- Core of a plastic valve knob: it passes the hand's torque from the knob to the valve's stem.
- Stem: 6 mm round with one flat, 1.5 mm from its axis. This D-shaped end is 12 mm long; its shoulder is the datum, where the knob also begins.
- Knob: ABS, moulded round the bush, 20 mm high and closed in front. The smaller of the two knob types has a 32 mm hub.
- A set screw M4 x 6 fixes the knob, so that it can be taken off to free the valve's panel nut. The screw and its key go in through a 4.5 mm hole in the knob's side, 6 mm from the datum; the bush's thread must line up with it.
- Torque up to 0.6 N·m, in both directions.
- Dry and warm, about 45 °C.
- Each oven has two valves, so 3,000 are needed a year.

ABS would soon lose an M4 thread that is tightened against steel, so the thread sits in a brass bush. C360 turns and taps quickly, and the bush is a plain ring cut from bar.

The 6 mm bore fits the stem. The outside is 14 mm, which leaves a 4 mm wall: nearly six turns of M4 thread at 0.7 mm pitch. The outside is knurled so that the plastic grips it; the knurl is drawn as a plain cylinder.

The single cross hole lies 6 mm from the rear end, the middle of the stem's 12 mm flat. The screw bears on that flat, so the knob cannot slip round and always goes back at the same angle.

At 17.5 mm the bush is longer than the stem's end. It supports the knob over most of its height and still leaves 2.5 mm for the plastic front.

The model, in OpenSCAD:

```openscad
// Knob bush. Knurled outside and moulded in; its set screw bears on the stem's flat.

$fn = 96;

SHAFT_D = 6;
KNOB_D = 46;
KNOB_H = 20;
KNOB_WALL = 2.5;
KNOB_BUSH_D = 14;
KNOB_BUSH_L = KNOB_H - KNOB_WALL;
SET_SCREW_Z = 6;
d = 4;
eps = 0.01;

module ring(bore, outside, high) {
    difference() {
        cylinder(d = outside, h = high);
        translate([0, 0, -eps])
            cylinder(d = bore, h = high + 2 * eps);
    }
}

difference() {
    ring(SHAFT_D, KNOB_BUSH_D, KNOB_BUSH_L);
    translate([0, 0, SET_SCREW_Z])
        rotate([-90, 0, 0])
            cylinder(d = d, h = KNOB_D);
}
```
